Two tube legs of a folding clothes rack meet at a pivot on each side. Each leg end carries one of these pieces, and two of them turn face to face on a common axle. Take the axle's axis and the plane where the two pieces meet as datum.

- The leg is round tube, 16.14 mm across its paint. Its axis lies in the meeting plane, 12 mm to one side of the axle, and its end is 25 mm from the axle.
- The tube has a 4.3 mm cross hole, square to the meeting plane, 49 mm from the axle.
- The axle is 6 mm thick. It has room for 10.5 mm of this piece on its own side of the meeting plane.
- The legs swing from parallel, 24 mm apart, to 27 degrees open.
- About 70 N acts across the axle; 2,000 openings; damp rooms.
- One design must serve all four places: 600,000 a year.

Because the meeting plane runs through the tube axis, a single moulding fits everywhere when turned round. It is PA6, which wears slowly and stands damp.

The pivot is a disc 45 mm across and 10.5 mm thick. It is cored from the bearing face to a 2.2 mm web, with a 2 mm rim, an 11 mm hub and six ribs, so the walls stay thin and the wide rim steadies the joint. Beyond the meeting plane the body is cut back 0.7 mm clear of the other disc.

The socket is 20.5 mm outside and takes 46 mm of tube. A drafted bore alone would be loose at its mouth, so six lands without draft, 16.3 mm across, guide the painted tube. Its end stands on a rib, which lines up the cross holes. A 4 mm semi-tubular rivet goes through, with its head and rolled end in shallow seats. A side core forms the socket.

The part in CadQuery (millimetres):

```python
"""Hinge half. The disc stands on its bearing face, z = 0; the socket runs along +Y."""

import math

import cadquery as cq

TUBE = 16
LEG_OFFSET = 12  # a leg passes beside the axle, so that the closed legs lie side by side
LEG_TOP = 25
RIVET_AT = 49
DRAFT = 1
DISC, DISC_H, DISC_EDGE, DISC_GAP = 45, 10.5, 2, 0.7
RIM, WEB, HUB, RIB, RIBS = 2, 2.2, 11, 1.3, 6
SOCKET, SOCKET_START, SOCKET_END, SOCKET_EDGE = 20.5, 9.5, 71, 0.5
SOCKET_BORE = TUBE + 1.2  # at its mouth
GRIP, GRIP_LEAD = TUBE + 0.3, 3  # the coated tube slides in between six lands without draft, and the rivet draws two of them onto it
BLEND_AT, BLEND_ANGLE, CHEEKS = 38, 3, SOCKET + 0.3  # the socket swells into the face of its disc
RIVET = 4
RIVET_GRIP = 19.5
RIVET_HEAD = 7.5
RIVET_HOLE, RIVET_SEAT = RIVET + 0.3, RIVET_HEAD + 0.6
AXLE_HOLE = 6.5


def socket_plane(station):
    return cq.Workplane("XZ", origin=(LEG_OFFSET, station, 0))


def hinge_bore():
    """The room for the tube, which is pushed in between the lands until it stands on a rib."""
    flats_to_corners = 1 / math.cos(math.pi / 6)
    lands = (
        socket_plane(SOCKET_END)
        .polygon(6, (SOCKET_BORE + 0.2) * flats_to_corners)
        .workplane(offset=GRIP_LEAD)
        .polygon(6, GRIP * flats_to_corners)
        .workplane(offset=SOCKET_END - GRIP_LEAD)
        .polygon(6, GRIP * flats_to_corners)
        .loft(ruled=True)
    )
    rib = socket_plane(LEG_TOP).rect(RIM, SOCKET).extrude(LEG_TOP, taper=-DRAFT / 2)
    return (
        socket_plane(SOCKET_END)
        .circle(SOCKET_BORE / 2)
        .extrude(SOCKET_END, taper=DRAFT / 2)
        .intersect(lands)
        .cut(rib)
        .cut(cq.Workplane("XY").circle(DISC / 2).extrude(SOCKET / 2, both=True))
        .cut(cq.Workplane("XY").circle(DISC / 2 + RIM).extrude(-SOCKET))
    )


# flat cheeks, flush with the faces of the discs
cheeks = (
    cq.Workplane("XY", origin=(LEG_OFFSET, 0, 0))
    .rect(CHEEKS, 3 * SOCKET_END)
    .extrude(DISC_H, taper=DRAFT)
)
cheeks = cheeks.union(cheeks.mirror("XY"))

half = (
    socket_plane(SOCKET_END)
    .circle(SOCKET / 2)
    .extrude(SOCKET_END - BLEND_AT)
    .union(socket_plane(BLEND_AT).circle(SOCKET / 2).extrude(BLEND_AT, taper=-BLEND_ANGLE))
    .intersect(cheeks)
    .faces(">Y")
    .edges()
    .chamfer(SOCKET_EDGE)
)

# room for the other disc
half = half.cut(
    cq.Workplane("YX").circle(DISC / 2 + DISC_GAP).extrude(DISC, taper=-DRAFT)
).cut(cq.Workplane("XY").rect(2 * DISC, 2 * SOCKET_START).extrude(-DISC))

disc = (
    cq.Workplane("XY")
    .circle(DISC / 2)
    .extrude(DISC_H, taper=DRAFT)
    .faces(">Z")
    .edges()
    .fillet(DISC_EDGE)
)

# pockets between hub, ribs and rim
pockets = (
    cq.Sketch()
    .circle(DISC / 2 - RIM)
    .circle(HUB / 2, mode="s")
    .parray(DISC / 4, 0, 360, RIBS)
    .rect(DISC / 2, RIB, mode="s")
    .reset()
)

half = (
    half.union(disc)
    .cut(cq.Workplane("XY").placeSketch(pockets).extrude(DISC_H - WEB, taper=DRAFT))
    .cut(cq.Workplane("XY").circle(AXLE_HOLE / 2).extrude(DISC_H, taper=DRAFT / 2))
    .cut(hinge_bore())
)

rivet_hole = (
    cq.Workplane("XY", origin=(LEG_OFFSET, RIVET_AT, 0))
    .circle(RIVET_HOLE / 2)
    .extrude(SOCKET, both=True)
)
rivet_seat = (
    cq.Workplane("XY", origin=(LEG_OFFSET, RIVET_AT, RIVET_GRIP / 2))
    .circle(RIVET_SEAT / 2)
    .extrude(SOCKET / 2)
)

result = half.cut(rivet_hole).cut(rivet_seat).cut(rivet_seat.mirror("XY"))
```
